Vacuum reaches a disposable bottle filter through a short side tube. This part plugs onto that tube and carries a separate hose nozzle at an angle.

Distances run outward from the tube's end, along its axis, in mm.

- Tube: ABS, 6.84 diameter at 0, growing 1 in 20 to 7.29 at -9. Its diameter may vary by 0.1.
- Nozzle: polypropylene. Its axis crosses the tube's at +5.8, pointing 36° downward. Its end face lies 0.8 along that axis, 12.6 outside, with a seat of 10.0 bore, 2.2 deep. The joint is permanent and airtight.
- Seals at 0.7 bar vacuum. Air passage at least 3.5.
- Turns by hand through 90° either way. Pulls off with less than 40 N, stays on at 5 N.
- Takes a 10 N sideways tug at the nozzle's tip, 31.5 from the crossing.
- Sterilised by radiation.

Plan for 500,000 a year.

The fit must grip, turn and seal on a tube whose size varies. A taper alone grips only as hard as it was pushed. So the socket's mouth has a parallel land 2 mm long at 7.16 mm, which is 0.1 mm tight at its edge when the taper behind it seats. A tube 0.1 mm off size moves the seat by 2 mm and keeps the same grip; the socket is at least 2.4 mm deeper than the tube needs.

Polypropylene stretches over the tube without cracking, but it must be a grade stabilised for radiation: ordinary grades turn brittle after the dose, and the mouth stays stretched in storage. The pull-off force, estimated at 24 to 33 N, must be tested after storage, since the plastic relaxes.

It is injection moulded, with one pin for the socket and the passage. The passage is just over 4 mm wide and lies 0.9 mm below the socket's axis. On the axis it would almost break through the spigot's chamfered end; now about 1.2 mm of wall is left there.

The spigot is 10.24 mm across, 0.24 mm tight in the nozzle, and melts in as a spin weld.

The part in CadQuery (millimetres):

```python
"""Hose connector. x = 0 is the mouth of its socket, at -9 from the tube's end; x runs outward and z up."""

from math import cos, radians, sin
import cadquery as cq

CORE_ANGLE = 0.6
LEAD_IN = 0.5
NECK_D = 35
PORT_D = 8
PORT_TAPER = 1 / 20
CONNECTOR_X = 31.8
SOCKET_D, KNEE_X, BEND = 10.8, 14.8, 36
GRIP = 0.1  # interference of the parallel land in the mouth, which seals and holds; the taper behind it guides and seats
GRIP_L = GRIP / PORT_TAPER  # the land runs out in the taper, so the pin draws without an undercut
KNEE_RAMP, KNEE_WALL = 2, 1.5
KNEE_BORE, KNEE_DROP = 4.4, 0.9  # the passage through the knee lies under the socket's axis
HOSE_STEPS = [(0.8, 12.6, 10.6, 11.8), (11.7, 9.8, 20.9, 9), (22.5, 6.9, 31.5, 6.1)]  # from, diameter, to, diameter
CREASE, ROOT_D = HOSE_STEPS[0][:2]
NOZZLE_WALL = 1.3
SPIGOT_D, SPIGOT_L, SHEAR = ROOT_D - 2 * NOZZLE_WALL, 2.2, 0.24  # shear joint, drawn as moulded: the weld melts its interference
LEG = cq.Plane((KNEE_X, 0, 0), xDir=(0, 1, 0), normal=(cos(radians(BEND)), 0, -sin(radians(BEND))))


def leg(offset):
    """A workplane square to the leg, offset along it from the knee."""
    return cq.Workplane(LEG).workplane(offset=offset)


def beyond(offset):
    """A block that takes away everything past the offset along the leg."""
    return leg(offset).rect(80, 80).extrude(80)


def port_r(x):
    """Outside radius of the side tube at x from the filter's upright axis; the tube ends at x = 40.8."""
    return (PORT_D - (x - NECK_D / 2) * PORT_TAPER) / 2


def socket_bore(under=0):
    """The taper socket, with a land in its mouth and a floor square to the leg, and the passage on through the knee."""
    land, end = LEAD_IN + GRIP_L, KNEE_X + SOCKET_D
    land_r, end_r = (port_r(CONNECTOR_X + x) - under / 2 for x in (land, end))
    passage = (
        cq.Workplane("YZ", origin=(KNEE_X / 2, 0, -KNEE_DROP))
        .circle(KNEE_BORE / 2)
        .extrude(KNEE_X, taper=CORE_ANGLE)
    )
    return (
        cq.Workplane("XZ")
        .polyline([(0, 0), (0, land_r + LEAD_IN), (LEAD_IN, land_r), (land, land_r), (end, end_r), (end, 0)])
        .close()
        .revolve(360, (0, 0, 0), (1, 0, 0))
        .cut(beyond(CREASE - KNEE_WALL))
        .union(passage)
    )


under = 0

socket = SOCKET_D / 2

# Socket, cut off square to the leg
connector = (
    cq.Workplane("YZ")
    .circle(socket)
    .extrude(KNEE_X + socket)
    .faces("<X")
    .edges()
    .fillet(0.6)
    .cut(beyond(CREASE - KNEE_RAMP))
)

# Knee, swelling to the crease
mitre = connector.faces(">X").val().outerWire()
root = leg(CREASE).circle(ROOT_D / 2).val()
knee = cq.Workplane(obj=cq.Solid.makeLoft([mitre, root]))

# Spigot for the nozzle
spigot = (
    leg(CREASE)
    .circle((SPIGOT_D + SHEAR) / 2)
    .extrude(SPIGOT_L)
    .faces(">X")
    .edges()
    .chamfer(0.3)
)

result = connector.union(knee).union(spigot).cut(socket_bore(under))
```
